The control antenna of a camera drone lies crosswise at the nose, and this piece, 120 a year, carries it there. Measured from the craft's middle and the ground (x across, nose toward −y, mm), the antenna's rigid body is 4.5 across and 36 long, centred on x = 0 at y = −168, z = 16, with its 1.1 mm lead leaving to the rear near the middle. The holder fits under a 3 mm plate whose underside is at z = 14 and whose front edge is at y = −163; two M2 screws, 10 long, come up at (±12, −158) through holder and plate into cheeks that stand at |x| = 10 to 14, and nothing may hang below z = 5.

The antenna weighs a few grams, so printed PETG will carry it. It is a stiff plastic, and a hard nose landing may crack the holder; it then comes off with two screws.

The sole is 3 mm thick, 31 mm wide and 9 mm deep. With 3 mm of plate above it, the 10 mm screws still go 4 mm into the cheeks. Their heads end at z = 9.

Two arms run forward to rings 8 mm across, bored 4.9 mm for the antenna, which slides in from the side and is glued. Its lead leaves near the middle and has to pass one of the rings, where body and lead together need 5.6 mm, 0.7 mm more than the bore. So the ring at x = 6.5 has a slot 1.5 mm wide through its top, along its full 5 mm. The antenna goes in through that ring with its lead up in the slot, and is turned lead to the rear and glued, before the holder is screwed on. Each ring is 5 mm wide and centred at x = ±6.5. That leaves 8 mm between them for the lead, and 1 mm to each cheek. The rings also stand 1 mm clear of the plate's front edge.

It prints on its sole, so the layers run along the arms and a knock doesn't peel them apart.

The model, in build123d:

```python
"""Dipole holder. Lies under the nose and holds the dipole in two rings, drawn in the body's x, y and z."""

from build123d import *

PRINT_PLAY = 0.2  # round whatever goes into a printed piece
PLATE = 3
FOOT_H = 14
FLOOR = FOOT_H + PLATE
CHEEK_X, CHEEK_T, CHEEK_SCREW_Y = 10, 4, (-141, -158)
DIPOLE_AT = (-168, 16)
DIPOLE_D = 4.5
HOLDER_T, HOLDER_RING_X, HOLDER_RING_R = 3, 6.5, 4
HOLDER_SLOT = 1.5  # through one ring's top: the dipole's lead passes here as the dipole slides in


def both_sides(points):
    return [(side * x, y) for x, y in points for side in (1, -1)]


CHEEK_HOLES = both_sides([(CHEEK_X + CHEEK_T / 2, y) for y in CHEEK_SCREW_Y])

y, z = DIPOLE_AT
sole, screw_y = FOOT_H - HOLDER_T, CHEEK_SCREW_Y[1]
with BuildPart() as holder:
    with BuildSketch(Plane.XY.offset(sole)):
        with Locations((0, screw_y - 0.5)):
            RectangleRounded(2 * CHEEK_X + CHEEK_T + 7, 9, 3)
    extrude(amount=HOLDER_T)
    with BuildSketch(*[Plane.YZ.offset(side * HOLDER_RING_X) for side in (1, -1)]):
        with Locations((y, z)):
            Circle(HOLDER_RING_R)
        Polygon((y - 2, sole), (screw_y, sole), (screw_y, FOOT_H), (y - 3.4, FOOT_H), align=None)
        with Locations((y, z)):
            Circle(DIPOLE_D / 2 + PRINT_PLAY, mode=Mode.SUBTRACT)
    extrude(amount=2.5, both=True)
    with Locations((HOLDER_RING_X, y, z + HOLDER_RING_R)):
        Box(6, HOLDER_SLOT, 2 * HOLDER_RING_R, mode=Mode.SUBTRACT)
    with Locations(*CHEEK_HOLES[2:]):
        Hole(2.4 / 2, 2 * FLOOR)

result = holder.part
```
